A servo motor turns the waist of an industrial arm through a spur gear pair, and this is the gear on the motor. Measured from the motor's face, the 19 mm shaft has a shoulder at 4 mm and ends at 35 mm, with an M6 thread in its end and a key 6 mm wide. The wheel has 95 teeth of module 1.5, lies between 18 and 36 mm, and its axis is 90 mm away. The gear must pass through a 48 mm hole when the motor is fitted. It runs in grease at up to 4,800 rpm, both ways, with torque peaks of 19 N m. Backlash shows at the tool, so true running counts. 400 a year.

A centre distance of 90 mm at module 1.5 makes 120 teeth in all, which leaves 25 for this gear. At its 18.75 mm pitch radius the peak force is 19 / 0.01875 = 1,010 N. Bending at the root is about 1,010 / (18 x 1.5 x 0.34) = 110 MPa, which tempered 42CrMo4 bears easily.

The blank is turned from bar that is already tempered, and the keyway is broached. The bore is ground, and the teeth are hobbed last, on that bore. No quench follows, so they stay true without tooth grinding. The teeth are 20 mm wide and overlap the wheel by 2 mm on one side. The 31 mm hub is smaller than the 33.75 mm root circle, so the hob runs out freely, and 4.2 mm of steel remains between keyway and root. The gear is 32 mm long and ends 1 mm beyond the shaft, so an end washer clamps it against the shoulder.

CAD program (CadQuery, mm):

```python
"""J1 pinion. Its end on the shaft's shoulder is z = 0, 4 mm from the motor's face; z leads away from the motor."""

import math
import cadquery as cq

LEAD = 0.5  # lead-in of seats and spigots


def polar(r, angle, x=0, y=0):
    return x + r * math.cos(math.radians(angle)), y + r * math.sin(math.radians(angle))


MOTORS = dict(J1=dict(shaft=19, key=(6, 6, 22)))
KEY_DEPTH = {4: (2.5, 1.8), 5: (3, 2.3), 6: (3.5, 2.8), 8: (4, 3.3)}  # DIN 6885: in the shaft, in the hub
J1_GEARS = dict(module=1.5, pinion=25)
BACKLASH = 0.06
J1_PINION_TEETH = (12, 32)
J1_PINION = [(19, 0, LEAD), (31, 0, LEAD), (31, 12), (40.5, 12), (40.5, 32), (19, 32, LEAD)]


def flipped(points):
    """A pattern as seen from its other side."""
    return tuple((x, -y, *rest) for x, y, *rest in points[::-1])


def block(x0, x1, y0, y1, z0, z1):
    return cq.Workplane(origin=(x0, y0, z0)).box(x1 - x0, y1 - y0, z1 - z0, centered=False)


def hub_keyway(d, width, z0, z1):
    return block(0, d / 2 + KEY_DEPTH[width][1], -width / 2, width / 2, z0, z1)


def contour(profile):
    """The corners (radius, height) of a turned outline, with its chamfers."""
    points, out = [cq.Vector(p[0] / 2, p[1]) for p in profile], []
    for k, (p, row) in enumerate(zip(points, profile)):
        sides = points[k - 1], points[(k + 1) % len(points)]
        out += [p + (q - p).normalized() * row[2] for q in sides] if len(row) > 2 else [p]
    return [(p.x, p.y) for p in out]


def turned(profile):
    return cq.Workplane("XZ").polyline(contour(profile)).close().revolve(360, (0, 0, 0), (0, 1, 0))


def flank(module, teeth, radius, backlash):
    """Half a tooth's angle at a radius: 20 degree involute."""
    pressure = math.radians(20)
    roll = math.acos(min(module * teeth / 2 * math.cos(pressure) / radius, 1))
    return math.degrees((math.pi / 2 - backlash / module) / teeth + math.tan(pressure) - pressure - math.tan(roll) + roll)


def tooth_gaps(module, teeth, z0, z1):
    """The gaps of a spur gear; one tooth stands on +x."""
    radii = [module * (teeth / 2 + h) for h in (-1.25, -0.8, -0.4, 0, 0.6, 1.2)]
    side = [polar(r, 180 / teeth - flank(module, teeth, r, BACKLASH)) for r in radii]
    other = flipped(side)
    gap = (
        cq.Workplane(origin=(0, 0, z0))
        .moveTo(*side[0])
        .spline(side[1:], includeCurrent=True)
        .lineTo(*other[0])
        .spline(other[1:], includeCurrent=True)
        .close()
        .extrude(z1 - z0)
        .val()
    )
    return cq.Workplane().polarArray(0, 180 / teeth, 360, teeth).eachpoint(lambda loc: gap.moved(loc))


def make_j1_pinion():
    motor = MOTORS["J1"]
    return (
        turned(J1_PINION)
        .cut(hub_keyway(motor["shaft"], motor["key"][0], 0, J1_PINION_TEETH[1]))
        .cut(tooth_gaps(J1_GEARS["module"], J1_GEARS["pinion"], *J1_PINION_TEETH))
    )


result = make_j1_pinion()
```
